We need the link that steers the foot of a delivery robot's bay door. It is fixed to an upright steel shaft and turns with it by about 163 degrees.

With the shaft's centre as origin, x outboard and y rearward, the door pin is at (-116, -22) when shut and about (117, -14) when open. The open link must pass in front of the door jamb, whose front edge is near (8, -18). The shaft has a 10 mm stem below a 14 mm shoulder; the link's top face bears on that shoulder. The door pin is 8 mm, in a polymer bush of 10 mm outside diameter, 7.5 mm long with its flange.

Below the link's top face there are 11 mm of height before the pin's screw head. Someone may tug the door's foot with 100 N. Spills are wiped nearby. Annual quantity: 200.

A straight link would run through the jamb when open, so this one leaves the shaft sideways and turns twice before heading for the pin. The knees are at (-6, 26) and (-38, 18) in the shut position. Turned by 163 degrees, they lie ahead of the jamb's edge.

I laser cut it from 8 mm S355 plate, which fits the 11 mm height and gives the bush a full seat. The arm is 12 mm wide. A 100 N tug at the pin acts at most 120 mm from the first knee: 12 N m over a section modulus of 192 mm³ is about 63 N/mm², well under the steel's 355.

Both eyes are 18 mm across. The pin's eye is reamed to 10 mm for the bush. The shaft's eye is 10.3 mm, slipped over the stem and welded against the shoulder, so the joint has no play. Zinc plating follows the weld.

The model, in CadQuery:

```python
"""Lower guide link."""

import cadquery as cq

BUSH_WALL = 1
GUIDE_PIVOT = (136, -133)
GUIDE_PIN = (20, -155)
GUIDE_KNEES = ((130, -107), (98, -115))
LINK_T = 8
LINK_PIN_D = 8
LINK_EYE = 18
GUIDE_W = 12
GUIDE_STEM_D = 10


def guide_link(eye):
    """Around its shaft; the knees take it round the door jamb."""
    points = [
        cq.Vector(*p) - cq.Vector(*GUIDE_PIVOT)
        for p in (GUIDE_PIVOT, *GUIDE_KNEES, GUIDE_PIN)
    ]
    pin = (points[-1].x, points[-1].y)
    outline = cq.Wire.makePolygon(points).fillet(GUIDE_W).offset2D(GUIDE_W / 2)
    bar = cq.Workplane("XY").newObject(outline).toPending().extrude(LINK_T)
    pivot_eye = cq.Workplane("XY").circle(eye / 2).extrude(LINK_T)
    pin_eye = cq.Workplane("XY").moveTo(*pin).circle(LINK_EYE / 2).extrude(LINK_T)
    bore = (
        cq.Workplane("XY")
        .moveTo(*pin)
        .circle(LINK_PIN_D / 2 + BUSH_WALL)
        .extrude(LINK_T)
    )
    return bar.union(pivot_eye).union(pin_eye).cut(bore)


result = guide_link(LINK_EYE).cut(
    cq.Workplane("XY").circle((GUIDE_STEM_D + 0.3) / 2).extrude(LINK_T)
)
```
